Gel solution is poured from above into ten glass sandwiches standing in a row in a box. Below them the floor has a V-shaped hollow that is only needed for another way of filling. This loose piece takes up that hollow.

- The V is 148 mm wide at the top, 12 deep at mid-width and 80 long, closed by walls at both ends. The front wall is a removable plate that stands 0.5 off the floor.
- Glass plates stand on ledges level with the top of the V and bridge it. The piece must not lift them.
- Solution poured into one sandwich must still reach all the others along the 80 mm.
- No more than 5 ml of the V may stay open.
- It goes in and out by hand, must not float, and must not harm the gel.
- 4 to 45 °C, weak detergent.
- 500 a year.

A wedge with the V's own slopes seats itself, with its top 0.1 mm below the ledges. It is 141 wide, not 148. That gives each long edge an upright face 0.5 mm high, where a full wedge would run out to a feather edge that tears and moulds badly. At 79.4 long it has 1.1 mm of play between the end walls, 0.5 of it in the gap at the front.

A groove 4 wide and 3 deep runs the whole length of the top, under every sandwich, and spreads the solution. The piece fills 68.3 of the V's 71 ml, so 2.8 ml stay open, groove included, or 3.2 with the gap at the front.

A top drawn level with the ledges could lift the plates: moulded rubber of this depth varies by some 0.2 mm either way, and a piece that comes out thick would stand proud of the ledges by as much. So the flat top lies 0.1 mm lower and is held to 0.1 either way. That is finer than usual, and the V varies too, so each piece is tried in its own box, and changed for another if it stands proud of the ledges or more than 0.2 below them. The length also varies, by some 0.5 mm, and with a groove 5 deep a piece both low and short would leave 5.4 ml open, front gap included. So the groove is only 3 deep: it still joins all the sandwiches, and at worst 4.7 ml then stay open.

Silicone is inert and soft against the acrylic, and at 1.15 g/cm³ it sinks in a watery solution. It is compression moulded in a simple tool that parts at the flat top.

The part in build123d (millimetres):

```python
"""Filler plug."""

from build123d import *

ROOM_D = 80
V_W, V_DEPTH = 148, 12
PLUG_W, PLUG_D = 141, ROOM_D - 0.6
TOP_DROP = 0.1  # below the ledges, held to 0.1 either way, so that the plates are not lifted
CHANNEL_W, CHANNEL_DEPTH, CHANNEL_R = 4, 3, 0.5

land = V_DEPTH * (1 - PLUG_W / V_W)
with BuildPart() as plug:
    with BuildSketch(Plane.XZ):
        Polygon((-PLUG_W / 2, -TOP_DROP), (-PLUG_W / 2, -land), (0, -V_DEPTH), (PLUG_W / 2, -land), (PLUG_W / 2, -TOP_DROP), align=None)
        RectangleRounded(CHANNEL_W, 2 * (TOP_DROP + CHANNEL_DEPTH), CHANNEL_R, mode=Mode.SUBTRACT)  # feeds all the sandwiches
    extrude(amount=PLUG_D / 2, both=True)

result = plug.part
```
